We need the fixed lower member of a telescopic back strut, which carries the load of a wearable arm support down to the hip.

Heights are from the centre of the ball at its foot. A plug, 19.75 mm in diameter, fills the lower end from a shoulder at 19 up to 43 mm, and a 4 mm spring pin crosses it at 37. A guide bush of the same diameter fills the top from 304 mm; the underside of its flange is at 340. Between 140 and 270 mm a 19.75 mm shoe slides inside. At 320 mm a 6 mm lock pin must slide in from one side, and a 6 mm peg enters opposite. All the pins run sideways to the wearer.

A clamp grips the outside near the top and will be shaped to suit, up to 25 mm. Bending reaches 20 N m, mostly fore and aft. It is worn against sweaty clothing. Yearly need: 400.

Plug, bush and shoe all ask for a plain 20 mm bore, which gives them 0.25 mm of play across the diameter. That is a stock tube, so the part is sawn and drilled and nothing is turned.

I take 22 × 1 mm in 6061-T6. At the upper cross hole, bending gives 20,000 × 11 / 3,605 = 61 MPa, about a quarter of the alloy's yield, so a thicker wall would only add weight. The tube weighs about 57 g.

It runs from 19 to 340 mm, 321 mm long, so the plug's shoulder and the bush's flange close its ends. Two holes go right through in one drilling jig: 4 mm at height 37 for the spring pin, and 6.2 mm at 320, which lets the lock pin slide and takes the peg on the far side. Being in the sides, they lie near the neutral line of the main bending. Black anodising protects it from sweat.

The model, in CadQuery:

```python
"""Outer tube."""

import cadquery as cq

STUD_SHOULDER = 17
PLUG_FLANGE = 2
PLUG_PIN = 20
OUTER_D = 22
OUTER_WALL = 1
OUTER_BORE = OUTER_D - 2 * OUTER_WALL
OUTER_FOOT = STUD_SHOULDER + PLUG_FLANGE
OUTER_TOP = 340
LOCK_AT = 320
LOCK_HOLE = 6.2
ROLL_PIN = 4


def cross_drilled(blank, *holes):
    """holes: (diameter, z), right through along y"""
    for d, z in holes:
        drill = cq.Workplane("XZ", origin=(0, 0, z)).circle(d / 2).extrude(OUTER_D, both=True)
        blank = blank.cut(drill)
    return blank


def tube(d, bore, first, last):
    return (
        cq.Workplane("XY")
        .workplane(offset=first)
        .circle(d / 2)
        .circle(bore / 2)
        .extrude(last - first)
    )


result = cross_drilled(
    tube(OUTER_D, OUTER_BORE, OUTER_FOOT, OUTER_TOP),
    (ROLL_PIN, STUD_SHOULDER + PLUG_PIN),
    (LOCK_HOLE, LOCK_AT),
)
```
